A drone motor's turning cap has open vents, and nothing 1 mm thick may get through them to the windings. Design the guard that closes them while letting the cooling air pass.

It lies against the lower edges of the cap's seven radial vanes; take that plane as datum. The vanes are 2 mm thick, evenly spaced, and run from a hub of 20.8 mm diameter out to a rim with a bore of 42.2 mm. Fixed coil ends stand 1.4 mm below the datum and must never be touched.

The air has already come through an inlet of about 100 mm², and the guard should not throttle it further. It turns with the cap at up to 10,600 rpm, in rain and at up to 100 °C. Quantity: 3,000 a year.

Only 1.4 mm separates the vanes from the coils, so the guard is flat sheet: 0.5 mm of 5052-H32, which leaves 0.9 mm of running clearance. A laser cuts it without tooling, and it is anodised against rain.

The slots are 0.8 mm wide, which stops a 1 mm probe. They follow arcs in six rows at 1.6 mm pitch, so the bars between them are also 0.8 mm. Seven groups make 42 slots and about 400 mm² of opening, four times the inlet.

Each slot ends level with a vane's flank. That leaves a solid strip 2 mm wide under every vane, where the screen is bonded and which ties the bars together. The outside is 41.9 mm and the bore 21.1 mm, so 0.15 mm is free all round at rim and hub, too little for the probe.

CAD program (FreeCAD, mm):

```python
"""Vent screen. z = 0 is its underside; the vanes' lower edges, the datum, lie on its upper face at z = 0.5."""

import math
import FreeCAD as App
import Part
from FreeCAD import Vector

CAP_BORE = 42.2  # inside the cap's rim
HUB_D = 20.8
VANES = 7
VANE_T = 2.0
SCREEN_D, SCREEN_BORE, SCREEN_T = CAP_BORE - 0.3, HUB_D + 0.3, 0.5  # bonded under the vanes
SCREEN_SLOT_W, SCREEN_SLOT_R, SCREEN_PITCH, SCREEN_ROWS = 0.8, 11.8, 1.6, 6  # stop the 1 mm probe of IP4X; 400 mm2 are open, four times the air inlet


def screen_slots():
    """The slots under one fan passage: the radius of each, and the angle from its middle to the centre of either end."""
    radii = [SCREEN_SLOT_R + row * SCREEN_PITCH for row in range(SCREEN_ROWS)]
    return [(radius, 180 / VANES - math.degrees(math.asin((VANE_T + SCREEN_SLOT_W) / 2 / radius))) for radius in radii]


def polar(radius, angle):
    """The point at a radius and an angle in degrees, on z = 0."""
    return Vector(radius * math.cos(math.radians(angle)), radius * math.sin(math.radians(angle)), 0)


def slot_arc(radius, angle):
    """A round-ended slot along an arc about the z axis, through the screen."""
    half = SCREEN_SLOT_W / 2
    inner, outer = radius - half, radius + half
    arcs = [
        Part.Arc(polar(outer, -angle), polar(outer, 0), polar(outer, angle)),
        Part.Arc(polar(outer, angle), polar(radius, angle) + polar(half, angle + 90), polar(inner, angle)),
        Part.Arc(polar(inner, angle), polar(inner, 0), polar(inner, -angle)),
        Part.Arc(polar(inner, -angle), polar(radius, -angle) + polar(half, -angle - 90), polar(outer, -angle)),
    ]
    return Part.Face(Part.Wire([arc.toShape() for arc in arcs])).extrude(Vector(0, 0, SCREEN_T))


slots = [slot_arc(radius, angle) for radius, angle in screen_slots()]

screen = Part.makeCylinder(SCREEN_D / 2, SCREEN_T)
screen = screen.cut(Part.makeCylinder(SCREEN_BORE / 2, SCREEN_T))
screen = screen.cut([slot.rotated(Vector(0, 0, 0), Vector(0, 0, 1), i * 360 / VANES) for i in range(VANES) for slot in slots])

result = screen.removeSplitter()
Part.show(result)
```
